Inside a robot's forearm a hollow shaft takes the drive for wrist tilt from the elbow to the wrist, while an 18 mm shaft turns inside it. z runs from the rear end; thrust washers set the ends at z = 0 and 953 mm.

- 6006 bearings (30 mm bore): z 65 to 78 and 905.5 to 918.5.
- Lip seals for 35 mm: z 79 to 86 and 897.5 to 904.5.
- Drive wheel, 30 mm bore: hub ends at z = 34, with a spacer from there to the rear bearing.
- Bevel gear, 30 mm bore: hub starts at z = 919 and passes the front end.
- Both hubs have 5 × 5 × 14 keys.
- Inside each end: a 24 mm needle bearing, 12 long, starting 1 mm in, with a 3 mm seal behind it.
- Halfway along, a guide ring on the inner shaft runs in a 20 mm bore.

The forearm leaves a 44 mm bore. Peak torque is 13 N m, speed 1,710 rpm. Yearly need: 1,500.

Torque is low; length and speed decide. I use honed C45 tube, 36 mm outside and 20 inside, so the long guide bore comes finished and only the ends are turned. Between bearings 840 mm apart, the bare tube whirls at (π/2)·√(EI/m)/L² = 117 Hz, or 7,000 rpm, four times its working speed.

From the middle outward, each end steps down from 36 mm to a 35 mm seal land and a 30 mm bearing and hub seat. The steps locate the bearings. Bearing seats, hub seats and seal lands are ground. For the seal lands that is not enough: the lips rub at 3.1 m/s and need at least 45 HRC, while C45 tube as supplied is below 25 HRC, so they would wear grooves and leak. So both 35 mm lands are induction hardened to 50 to 55 HRC, about 1 mm deep, before they are ground.

The needle bearings and their seals sit in 24 mm bores, 16 mm deep. Over them the wall is only 3 mm, as deep as a key seat. So both key seats lie further in, where the bore is 20 mm and 2 mm remains under the key. The outermost 16 mm is relieved to 29.8 mm, so the hubs slide over it and do not squeeze the needle bearings.

The model, in build123d:

```python
"""Outer shaft."""

import math
from collections import namedtuple
from build123d import *

RIGHT = (1, 0, 0)
LEFT = (-1, 0, 0)
FRONT = (0, 1, 0)
UP = (0, 0, 1)
UPPER_ARM = 1270
STOCK = 3  # on cast faces that are machined
LEAD_IN = 0.5
PRESS, LARGE_PRESS = 0.02, 0.035  # off the bores for pins and hubs, under and from 20 across
PITCH = {3: 0.5, 4: 0.7, 5: 0.8, 6: 1, 8: 1.25, 10: 1.5, 12: 1.75, 16: 2}
KEY_W = 5
KEY_L = 14
KEY_SEAT = 3
BEARINGS = {"6001": (12, 28, 8), "6002": (15, 32, 9), "6202": (15, 35, 11), "6006": (30, 55, 13), "61813": (65, 85, 10), "61816": (80, 100, 10), "32916": (80, 110, 20)}
RING_FITS = {"6001": (0.01, 0.02), "6002": (0.01, -0.01), "6202": (0.01, -0.01), "6006": (0.01, -0.02), "61813": (-0.02, 0.01), "61816": (0.01, -0.02), "32916": (-0.01, 0.03)}
SHIM_T = 0.5  # as drawn; shims are picked from 0.3 to 0.8 thick
Gear = namedtuple("Gear", "module teeth width thinner shift", defaults=(0.05, 0))  # thinner: this gear's share of the backlash
WHEEL_4 = Gear(1.5, 104, 24, 0.02, -0.3)
WHEEL_5_Y = 150
WHEEL_4_Y = 190
APEX_Y = -135  # apex of the bevel gears, from the wrist's centre
CARTRIDGE_6 = 33
LARGE_BEVEL_BACK, CROSS_COLLAR = 66, 3
SHAFT_SEAL = (35, 50, 7)


def polar(r, angle, centre=(0, 0)):
    return centre[0] + r * math.cos(math.radians(angle)), centre[1] + r * math.sin(math.radians(angle))


def four(w, h, centre=(0, 0)):
    return [(centre[0] + i * w / 2, centre[1] + j * h / 2) for i, j in ((-1, -1), (1, -1), (1, 1), (-1, 1))]


def oblong(w, h, r, centre=(0, 0)):
    return [(*spot, r) for spot in four(w - 2 * r, h - 2 * r, centre)]


def on(axis, level, spots):
    """Points on the plane square to that axis, from their two other coordinates."""
    return [{"x": (level, u, v), "y": (u, level, v), "z": (u, v, level)}[axis] for u, v in spots]


def toward(way, point=(0, 0, 0), x=None):
    """A frame at the point, with its z along the way."""
    return Plane(point, x_dir=x or (FRONT if way in (RIGHT, LEFT) else RIGHT if abs(way[0]) < 1e-9 else UP), z_dir=way).location


def tight(d):
    """The bore that grips a pin or shaft of that size."""
    return round(d - (PRESS if d < 20 else LARGE_PRESS), 3)


def journal(size):
    return round(BEARINGS[size][0] + RING_FITS[size][0], 3)


def belt(circles, inset=0.0, axis="z", level=0.0):
    """The outline of arcs and tangents that runs anticlockwise round the circles, drawn in by inset."""
    normals = [math.atan2(b[1] - a[1], b[0] - a[0]) - math.acos((a[2] - b[2]) / math.dist(a[:2], b[:2])) for a, b in zip(circles, circles[1:] + circles[:1])]
    arcs = []
    for (x, y, r), start, end in zip(circles, normals[-1:] + normals[:-1], normals):
        sweep_ = (end - start) % math.tau if r > 0 else -((start - end) % math.tau)
        radius = max(r - inset, min(r, 3)) if r > 0 else r - inset
        centre = polar((r - inset - radius) / math.cos(sweep_ / 2), math.degrees(start + sweep_ / 2), (x, y))
        arcs.append(on(axis, level, [polar(radius, math.degrees(start + sweep_ * t), centre) for t in (0, 0.5, 1)]))
    return Wire([e for a, b in zip(arcs, arcs[1:] + arcs[:1]) for e in (Edge.make_three_point_arc(*a), Edge.make_line(a[2], b[0]))])


def stack(axis, circles, levels):
    """A drafted body through one outline at several (level, inset); a third number rounds the crease at that level."""
    solid = Solid.make_loft([belt(circles, level[1], axis, level[0]) for level in levels], ruled=True)
    k = "xyz".index(axis)
    for level, _, radius in (row for row in levels if len(row) == 3):
        solid = solid.fillet(radius, [e for e in solid.edges() if all(abs(tuple(e @ t)[k] - level) < 1e-4 for t in (0, 0.5, 1))])
    return solid


def spun(profile, frame=Location()):
    """A body of revolution about the frame's z, from (r, z) corners; a third number rounds that corner."""
    face = Face(Wire.make_polygon([(p[0], 0, p[1]) for p in profile]))
    for r, z, radius in (p for p in profile if len(p) == 3):
        face = face.fillet_2d(radius, [face.vertices().sort_by_distance((r, 0, z))[0]])
    return Solid.revolve(face, 360, Axis.Z).moved(frame)


def slab(axis, low, high):
    return Solid.extrude(Face(Wire.make_polygon(on(axis, low, four(4000, 4000)))), on(axis, high - low, [(0, 0)])[0])


Flat = namedtuple("Flat", "name way points")
Seat = namedtuple("Seat", "name way points d depth fit over", defaults=(0, False, STOCK + 1))
Pad = namedtuple("Pad", "name way points side d")
Slot = namedtuple("Slot", "name way points d depth over", defaults=(STOCK,))


def pilot_depth(cut):
    """How deep the drill goes before a tap or reamer."""
    return cut.depth + {"drill": 0, "ream": 1, "tap": 3 * PITCH.get(cut.d, 0)}[cut.kind]


def pilot_drill(cut):
    return round(round((cut.d - {"drill": 0, "ream": 0.2, "tap": PITCH.get(cut.d, 0)}[cut.kind]) * 20) / 20, 2)


def machine(cuts):
    """Takes the machined features off the part that is being built."""
    tools = []
    for cut in cuts:
        spots = [toward(cut.way, p) for p in cut.points]
        if isinstance(cut, Flat):
            tool = slab("z", 0, 100)
        elif isinstance(cut, Pad):
            tool = stack("z", oblong(cut.side, cut.side, cut.d / 2), [(0, 0), (STOCK, 0)])
        elif isinstance(cut, Slot):
            a, b = map(Vector, cut.points)
            outline = belt([(0, 0, cut.d / 2), ((b - a).length, 0, cut.d / 2)], level=cut.over)
            tool, spots = Solid.extrude(Face(outline), (0, 0, -cut.depth - cut.over)), [toward(cut.way, a, tuple(b - a))]
        elif isinstance(cut, Seat):
            r = cut.d / 2
            wall = [(r, -LEAD_IN), (r + LEAD_IN + 0.1, 0.1), (r, 0.1)] if cut.fit else []
            tool = spun([(0, -cut.depth), (r, -cut.depth), *wall, (r, cut.over), (0, cut.over)])
        else:
            r, deep = pilot_drill(cut) / 2, pilot_depth(cut)
            wall = [] if cut.kind == "drill" else [(r, -cut.depth), (cut.d / 2, -cut.depth)]
            tool = spun([(0, -deep - r / math.tan(math.radians(59))), (r, -deep), *wall, (cut.d / 2, 1.5), (0, 1.5)])
        tools += [tool.moved(spot) for spot in spots]
    if tools:
        add(tools, mode=Mode.SUBTRACT)


Turned = namedtuple("Turned", "outside inside", defaults=((),))


def length(piece):
    return sum(step[1] for step in piece.outside)


def contour(steps, side):
    """(r, z) along a row of steps, with a lead-in on each edge that stands out. side: 1 outside, -1 in a bore."""
    line, z = [], 0
    for k, (d, long) in enumerate(steps):
        for end, other in ((0, k - 1), (1, k + 1)):
            rise = side * (d - steps[other][0]) / 2 if 0 <= other < len(steps) else 1
            corner = [(d / 2, z + end * long)]
            if d and rise > LEAD_IN + 0.2:
                corner = [(d / 2 - side * LEAD_IN, z + end * long), (d / 2, z + (long - LEAD_IN if end else LEAD_IN))]
            line += corner[::-1] if end else corner
        z += long
    return line


def turned(piece):
    return spun(contour(piece.outside, 1) + contour(piece.inside or [(0, length(piece))], -1)[::-1])


def key_seat(d, z, long=KEY_L):
    """DIN 6885, P9."""
    return Slot("key seat", RIGHT, [(d / 2, 0, z + side * (long + 0.1 - KEY_W) / 2) for side in (-1, 1)], tight(KEY_W), KEY_SEAT)


APEX = UPPER_ARM + APEX_Y
RETAINER_Y = APEX - LARGE_BEVEL_BACK - SHIM_T
FRONT_BEARING_Y = RETAINER_Y - BEARINGS["6006"][2]
OUTER_D = 30
JOURNAL_Y = WHEEL_4_Y + WHEEL_4.width
REAR_BEARING_Y = JOURNAL_Y + 1
HUB_L = 16
SMALL_BEVEL_BACK = CARTRIDGE_6 - CROSS_COLLAR
NEEDLE, NEEDLE_SEAL = (18, 24, 12), (18, 24, 3)  # HK 1812, and the seal behind it that keeps the oil out of the shaft
NEEDLE_SEAT = (NEEDLE[1] - PRESS, 1 + NEEDLE[2] + NEEDLE_SEAL[2])
THRUST_WASHER = (18.2, 28, 2)
OUTER_Y = WHEEL_5_Y
OUTER_END = APEX - SMALL_BEVEL_BACK - THRUST_WASHER[2]
OUTER_TUBE = (20, 36)  # honed, H8
# The seal lands are induction hardened to 50 to 55 HRC, about 1 deep, and then ground.
OUTER_NECK, SEAL_LAND = (OUTER_D - 0.2, NEEDLE_SEAT[1]), (SHAFT_SEAL[0], 12)
OUTER_SHAFT = Turned([OUTER_NECK, (journal("6006"), REAR_BEARING_Y + BEARINGS["6006"][2] - OUTER_Y - OUTER_NECK[1]), SEAL_LAND,
                      (OUTER_TUBE[1], FRONT_BEARING_Y - REAR_BEARING_Y - BEARINGS["6006"][2] - 2 * SEAL_LAND[1]), SEAL_LAND, (journal("6006"), OUTER_END - OUTER_NECK[1] - FRONT_BEARING_Y), OUTER_NECK])
OUTER_SHAFT = OUTER_SHAFT._replace(inside=[NEEDLE_SEAT, (OUTER_TUBE[0], length(OUTER_SHAFT) - 2 * NEEDLE_SEAT[1]), NEEDLE_SEAT])
SPACER_Y = OUTER_Y + OUTER_NECK[1] + HUB_L + 2
OUTER_KEYS = [(OUTER_D, SPACER_Y - HUB_L / 2 - OUTER_Y), (OUTER_D, APEX - LARGE_BEVEL_BACK + HUB_L / 2 - OUTER_Y)]
blank = turned(OUTER_SHAFT)
cuts = [key_seat(*key) for key in OUTER_KEYS]

with BuildPart() as piece:
    add(blank)
    machine(cuts)

result = piece.part
```
